The tug's nose has large air openings that hands must not get into, and its paint will be scraped. Design a removable hood over the lower nose.

It lies on a 10 mm nose wall with a flat front and two cheeks at 46 degrees to the tug's length. The wall's outer corners are 313 mm from the middle and rounded to 22 mm. Each cheek is about 460 mm long from its weld seam with the side wall; keep the seam free.

Heights are from the ground, and the wall starts at 40 mm. M8 threads are at 455 mm on the front, 180 mm either side of the middle, and on each cheek 45 mm from the seam at 135 and 440 mm. The cheek openings are 290 x 130 mm, centred 230 mm from the seam and 135 mm up. A scanner looks through a front opening of 260 x 215 mm, centred at 268 mm.

Up to 185 m³/h of air passes while charging. Five a year.

Folded 5 mm S235 follows the wall in one piece and can be unscrewed when it is battered. It reaches from 40 to 480 mm high, enough to take in the upper screws, and stops 14 mm short of the seams.

The folds have a 6 mm inside radius, against the wall's rounded 22 mm corner. The hood therefore stands clear at the corners and beds on the flats, where the screws are.

Each cheek has nine upright slots, 108 x 11 mm on a 31 mm pitch, all within the opening behind. At 11 mm they keep out a 12 mm test finger. Both cheeks together give about 209 cm², so 185 m³/h passes at some 2.5 m/s.

The scanner's window is 290 x 245 mm, 15 mm larger all round than the wall's, so the hood never cuts into the view. Six 9 mm holes take the M8 screws. Laser cutting needs no tool for the slots, and the outlines are broken 0.5 mm for the hand.

CAD program (build123d, mm):

```python
"""Nose hood, drawn in its place on the tug: z = 0 is the ground, y = 0 the middle, and x runs forward from a point 1630 mm behind the seams."""

import math
from build123d import *

RIGHT, LEFT = SIDES = (-1, 1)
CLEAR = {3: 3.2, 4: 4.5, 5: 5.5, 6: 6.6, 8: 9, 10: 11, 12: 13.5, 16: 17.5, 20: 21}  # clearance holes
LEAD = 1  # margin on the sheet's thickness, to tell its broad faces from its narrow ends
EDGE_BREAK, FILLED_HOLE = 0.5, 300  # ground off the cut edges that a hand meets; round holes up to this size take a screw, grommet or unit
SHOULDER = 1630
NOSE = 1960
HALF = 650
SKIRT = 40
WALL = 12
INNER = HALF - WALL
NOSE_T = 10
NOSE_ANGLE = 46
NOSE_LAP = 2
HOOD_T, HOOD_R, HOOD_TOP, HOOD_GAP = 5, 6, 480, 14
HOOD_SCREWS_FRONT = [(-180, 455), (180, 455)]
HOOD_SCREWS_CHEEK = [(45, 135), (45, 440)]  # along the cheek from the shoulder, height
VENTS, VENT_PITCH, VENT_W, VENT_H, VENT_AT = 9, 31, 11, 108, (230, 135)
HOOD_WINDOW = (290, 245)
HOOD_WINDOW_R = 5
NOSE_WINDOW = (0, 268)


def both(points):
    """A half outline on either side and its mirror image."""
    return [*points, *[(x, -y) for x, y in reversed(points) if y]]


def aim(at, way, x=None):
    """The place whose z points along way."""
    return Location(Plane(at, x_dir=x, z_dir=way))


def open_rim(wire):
    return len(wire.edges()) > 1 or wire.length > math.pi * FILLED_HOLE


def break_edges(faces, but=()):
    """Breaks the outlines and openings of faces."""
    edges = [edge for face in faces for wire in face.wires() if open_rim(wire) for edge in wire.edges()]
    chamfer([edge for edge in edges if edges.count(edge) == 1 and edge not in but], EDGE_BREAK)


def nose_faces(part, t):
    """The outer and inner faces of an upright sheet of thickness t that is folded round the nose."""
    return part.faces().group_by(lambda face: round(face.bounding_box().size.Z))[-1].filter_by(lambda face: face.area > (t + LEAD) * face.bounding_box().size.Z or face.geom_type == GeomType.CYLINDER)


def beside(path, gap):
    """The line that runs a gap to the left of a path of straights."""
    points = [Vector(*p) for p in path]
    normals = [Vector(0, 0, 1).cross(b - a).normalized() for a, b in zip(points, points[1:])]
    return [tuple(p + (m + n) * (gap / (1 + m.dot(n))))[:2] for p, m, n in zip(points, [normals[0], *normals], [*normals, normals[-1]])]


def folded(path, t, r, plane=Plane.XY):
    """The section of a sheet that lies to the left of a path, with inside radius r at its folds."""
    other = beside(path, t)
    with BuildSketch(plane) as strip:
        Polygon(*path, *other[::-1], align=None)
        for k in range(1, len(path) - 1):
            a, b, c = (Vector(*p) for p in path[k - 1:k + 2])
            inside, outside = (other[k], path[k]) if (b - a).cross(c - b).Z > 0 else (path[k], other[k])
            fillet(strip.vertices().sort_by_distance(inside)[0], r)
            fillet(strip.vertices().sort_by_distance(outside)[0], r + t)
    return strip.sketch


NOSE_IN = NOSE - NOSE_T
CHEEK = Vector(math.cos(math.radians(NOSE_ANGLE)), math.sin(math.radians(NOSE_ANGLE)))
FRONT_HALF = INNER + NOSE_LAP - (NOSE_IN - SHOULDER) * CHEEK.Y / CHEEK.X
NOSE_LINE = both([(SHOULDER, -INNER - NOSE_LAP), (NOSE_IN, -FRONT_HALF)])  # the nose wall's inner face
HOOD_PATH = beside(both([tuple(Vector(*NOSE_LINE[0]) + CHEEK * HOOD_GAP)[:2], NOSE_LINE[1]]), -NOSE_T - HOOD_T)


def on_cheek(s, along, z, out=0):
    """A place on a cheek of the nose, measured from the shoulder and from the wall's inner face; its z points outward."""
    way, normal = Vector(CHEEK.X, -s * CHEEK.Y), Vector(CHEEK.Y, s * CHEEK.X)
    return aim(Vector(SHOULDER, s * (INNER + NOSE_LAP), z) + way * along + normal * out, normal, way)


def on_front(y, z, out=0):
    return aim((NOSE_IN + out, y, z), (1, 0, 0), (0, 1, 0))


def hood_screws(out):
    return [*[on_front(y, z, out) for y, z in HOOD_SCREWS_FRONT], *[on_cheek(s, a, z, out) for s in SIDES for a, z in HOOD_SCREWS_CHEEK]]


with BuildPart() as hood:
    extrude(folded(HOOD_PATH, HOOD_T, HOOD_R, Plane.XY.offset(SKIRT)), HOOD_TOP - SKIRT)
    with BuildSketch(on_front(*NOSE_WINDOW)):
        RectangleRounded(*HOOD_WINDOW, HOOD_WINDOW_R)
    extrude(amount=2 * NOSE_T, mode=Mode.SUBTRACT)
    with BuildSketch(*[on_cheek(s, *VENT_AT) for s in SIDES]):
        with GridLocations(VENT_PITCH, 0, VENTS, 1):
            SlotOverall(VENT_H, VENT_W, rotation=90)
    extrude(amount=2 * NOSE_T, mode=Mode.SUBTRACT)
    with Locations(hood_screws(NOSE_T)):
        Cylinder(CLEAR[8] / 2, 3 * HOOD_T, mode=Mode.SUBTRACT)
    break_edges(nose_faces(hood, HOOD_T))

result = hood.part
```
